Inside the tool's head, a sliding plate works the claw that grips the tape. Datum: middle of the clincher's face, x forward, z up. The plate slides upward between guides at x 8.3 and 17.7, with a flat cam plate on its far side (+y) and the claw on its near side. A fixed finger, x 12 to 13.5 and 0.6 to 3.8 mm to the far side, meets it level with the datum and lifts it about 11 mm; allow 12. It can also rest 1.5 mm low.

A fixed 3 mm pivot crosses it at (12, 55.5). The claw's 2 mm pin sits at (12, 33) when the claw is shut. Parked open, it sits 1.8 mm further forward and 1.5 mm lower, in front of a riser of the cam plate; lift it over that, and the claw's spring shuts the claw. From shut, leave the pin alone for 1.6 mm of travel, then lift it and drive it 2.6 mm forward against the cam plate's roof, which rises forward at 30 degrees. A return spring, 3 mm inside, stands at x 5 with its seat at z 34.5 and reaches about 10 N. Greased; 100,000 a year.

The pin and pivot rub on thin edges at every squeeze, so this is 1.2 mm C45, hardened and blackened, from a progressive die. It is 9 mm wide in its 9.4 mm guide.

The window for the claw's pin has a floor that falls forward at 25 degrees. Against the 30 degree roof that makes a 55 degree wedge, which pushes the pin out for any friction below tan 27.5°, about 0.5. A flatter ramp would bring the wedge nearer to jamming. The floor starts 1.6 mm under the pin to give the idle travel, and a drop beyond it lets the claw park open.

A slot 3.25 mm wide clears the pivot for 12 mm of lift and 1.7 mm of drop. At the bottom a foot 4.7 mm wide bends sideways to 5 mm off centre and lands on the finger. A peg 2.2 mm wide and 3 mm tall locates the spring on a shoulder beside the window.

CAD program (CadQuery, mm):

```python
"""Push plate. Its foot lands on the fixed finger. Its ramp first lifts the claw pin over the cam plate's riser, so that the claw shuts, then swings it open."""

from math import cos, radians, sin, tan
import cadquery as cq

PIN = 3
HEAD_HALF = 5
PLATE_T = 1.2
PLATE_X = (8.5, 17.5)
TOE_X = (11, 15.7)
TOE_Z = 0.2
TOE_R = 1.8
PIVOT = (12, 55.5)
CLAW_PIN = (12, 33)
CLAW_PIN_D = 2
RAMP = 25
PARK = 1.5
LIFT = 2.6
IDLE = 1.6
PUSH = 12
PUSH_SPRING = (5, 34.5)


def outline(plane, corners, r=0):
    """A closed wire through corners (u, v) or (u, v, radius)."""
    wire = cq.Workplane(plane)
    points = [cq.Vector(c[0], c[1]) for c in corners]
    for i, (p, c) in enumerate(zip(points, corners)):
        radius = c[2] if len(c) > 2 else r
        before = (points[i - 1] - p).normalized()
        after = (points[(i + 1) % len(points)] - p).normalized()
        angle = before.getAngle(after) / 2
        start = p + before * (radius / tan(angle))
        stop = p + after * (radius / tan(angle))
        wire = wire.lineTo(start.x, start.y) if i else wire.moveTo(start.x, start.y)
        if radius:
            middle = p + (before + after).normalized() * (radius / sin(angle) - radius)
            wire = wire.threePointArc((middle.x, middle.y), (stop.x, stop.y))
    return wire.close()


def ramp(u):
    """The height of the ramp at u."""
    return z - IDLE - r / cos(radians(RAMP)) - (u - x) * tan(radians(RAMP))


(back, front), (x, z), (seat_x, seat_z), r, half = PLATE_X, CLAW_PIN, PUSH_SPRING, CLAW_PIN_D / 2, PLATE_T / 2
end, ankle = z - PUSH - PARK - r - 0.3, 4

plate = outline("XZ", [
    (TOE_X[0], ankle, 0), (TOE_X[1], ankle, 0), (TOE_X[1], 14.5), (front, 16.5), (front, PIVOT[1] - 5, 3),
    (front - 2, PIVOT[1] + 5, 2), (back, PIVOT[1] + 5, 2), (back, seat_z), (seat_x + 1.1, seat_z, 0.2),
    (seat_x + 1.1, seat_z + 3), (seat_x - 1.1, seat_z + 3), (seat_x - 1.1, seat_z, 0.2), (seat_x - 1.9, seat_z, 0.3),
    (seat_x - 1.9, seat_z - 4), (back, seat_z - 5), (back, 16.5), (TOE_X[0], 14.5),
], 0.6).extrude(half, both=True)

foot = outline("YZ", [
    (-half, ankle), (-half, TOE_Z, TOE_R + PLATE_T), (HEAD_HALF, TOE_Z),
    (HEAD_HALF, TOE_Z + PLATE_T), (half, TOE_Z + PLATE_T, TOE_R), (half, ankle),
]).extrude(TOE_X[1] - TOE_X[0]).translate((TOE_X[0], 0, 0))

window = outline("XZ", [
    (x - r - 0.3, z + r - 0.04), (x - r - 0.3, ramp(x - r - 0.3)), (x + LIFT - r, ramp(x + LIFT - r), 0.25),
    (x + LIFT - r, end), (x + LIFT + r + 0.4, end), (x + LIFT + r + 0.4, z + r + 0.25),
], 0.5).extrude(PLATE_T, both=True)

pivot_slot = (
    cq.Workplane("XZ")
    .center(PIVOT[0], PIVOT[1] + (PARK + 0.2 - PUSH) / 2)
    .slot2D(PUSH + PARK + 0.2 + PIN + 0.25, PIN + 0.25, 90)
    .extrude(PLATE_T, both=True)
)

result = plate.union(foot).cut(window).cut(pivot_slot)
```
